- Drives the first axis of a robot from a servo motor. 200 a year.
- Datum: the motor's flange face; distances run along its shaft.
- Shaft: Ø22, with a collar at 10 mm and its end at 45 mm. It has a 6 × 6 key from about 14 to 43 mm and an M8 thread, 19 deep, in its end.
- Mating wheel: 80 teeth, module 2, 20°, spur, cut 0.04 mm thin. Its axis is 104 mm away and its teeth lie from 34 to 58 mm.
- Room: a Ø104 bore, open toward the wheel, with its floor at 59 mm.
- Torque 6.4 N m continuous and 19 N m peak, reversing, at up to 3,300 rpm.
- Play in the mesh below 0.1 mm.
- Runs in grease, in a closed chamber.

A centre distance of 104 mm with 80 teeth of module 2 leaves 24 teeth. They lie from 32 to 56 mm, which gives 22 mm of common width. The peak tooth force is 19 / 0.024 ≈ 800 N. That is modest, but the axis reverses constantly, so 16MnCr5 is case-hardened against wear. The teeth are 0.04 mm thin, for 0.08 mm of play in the mesh.

The blank is turned and hobbed, with stock left on the flanks for grinding. The Ø36 hub is smaller than the Ø43 root circle, so the hob runs out freely. The keyway is broached before hardening, and the bore is ground to 22.02 afterwards. So are the flanks: hardening distorts them by hundredths, and the play is only 0.02 mm under its limit.

The hub rests on the shaft's collar. A Ø31 recess, 10.5 deep, in the toothed end takes a 30 mm washer under an M8 screw. Its floor stands 0.5 mm beyond the shaft's end, so the screw clamps the pinion and not the shaft. Under the teeth 6 mm of rim remains.

The model, in FreeCAD:

```python
"""J1 pinion. Origin on its toothed end, 56 mm from the motor's flange; z runs back toward the motor."""

import math
import FreeCAD as App
import Part
from FreeCAD import Vector

Z = Vector(0, 0, 1)
LEAD_IN = 0.5
SHAFT, KEY = 22, 6
MODULE = 2
PINION_TEETH = 24
WHEEL_FACE = 22
PINION_SEAT = 10.5
PINION_WASHER = (8.4, 30, 4)  # it clamps the pinion against the motor shaft's collar: bore, diameter, thickness
LENGTH = 46
HUB = 36
BACKLASH = 0.04


def polar(radius, angle):
    return radius * math.cos(math.radians(angle)), radius * math.sin(math.radians(angle))


def revolved(points):
    profile = [Vector(r, 0, z) for r, z in points]
    return Part.Face(Part.makePolygon(profile + profile[:1])).revolve(Vector(0, 0, 0), Z, 360)


def tooth_gaps(teeth, width):
    """All gaps of an involute spur gear, 20 degrees; a tooth points along x."""
    pitch_r = MODULE * teeth / 2
    base_r, root_r, tip_r = pitch_r * math.cos(math.radians(20)), pitch_r - 1.25 * MODULE, pitch_r + MODULE + 0.5

    def involute(r):
        a = math.acos(min(base_r / r, 1))
        return math.degrees(math.tan(a) - a)

    half = 90 / teeth + math.degrees(BACKLASH / 2 / pitch_r) - involute(pitch_r)
    start = max(base_r, root_r + 0.6)
    flank = [polar(r, half + involute(r)) for r in (start + (tip_r - start) * k / 2 for k in range(3))]
    root = polar(root_r, half + involute(start) - math.degrees(0.2 / root_r))

    a, b, c, d = [Vector(x, y, 0) for x, y in (root, *flank)]
    a2, b2, c2, d2 = [Vector(p.x, -p.y, 0) for p in (a, b, c, d)]
    outline = Part.Wire([
        Part.makeLine(a, b),
        Part.Arc(b, c, d).toShape(),
        Part.makeLine(d, d2),
        Part.Arc(d2, c2, b2).toShape(),
        Part.makeLine(b2, a2),
        Part.makeLine(a2, a),
    ])
    gap = Part.Face(outline).extrude(Z * width)
    return [gap.rotated(Vector(0, 0, 0), Z, 360 * (k + 0.5) / teeth) for k in range(teeth)]


tip_r, rim = MODULE * (PINION_TEETH + 2) / 2, WHEEL_FACE + 2
hub_r = HUB / 2
seat_r = (PINION_WASHER[1] + 1) / 2
bore_r = (SHAFT + 0.02) / 2

outside = [
    (tip_r - LEAD_IN, 0),
    (tip_r, LEAD_IN),
    (tip_r, rim - LEAD_IN),
    (tip_r - LEAD_IN, rim),
    (hub_r, rim),
    (hub_r, LENGTH - LEAD_IN),
    (hub_r - LEAD_IN, LENGTH),
]
inside = [
    (seat_r + LEAD_IN, 0),
    (seat_r, LEAD_IN),
    (seat_r, PINION_SEAT),
    (bore_r + LEAD_IN, PINION_SEAT),
    (bore_r, PINION_SEAT + LEAD_IN),
    (bore_r, LENGTH - LEAD_IN),
    (bore_r + LEAD_IN, LENGTH),
]

# The seam of the turned faces lies in a tooth gap and in the keyway
blank = revolved(outside + inside[::-1]).rotated(Vector(0, 0, 0), Z, 180 / PINION_TEETH)
gear = blank.cut(tooth_gaps(PINION_TEETH, rim))

KEYWAY_TO, KEYWAY_WIDTH = SHAFT / 2 + 2.8, KEY + 0.02  # DIN 6885, 6 x 6
keyway = Part.makeBox(KEYWAY_TO, KEYWAY_WIDTH, LENGTH, Vector(0, -KEYWAY_WIDTH / 2, 0))

result = gear.cut(keyway)
Part.show(result)
```
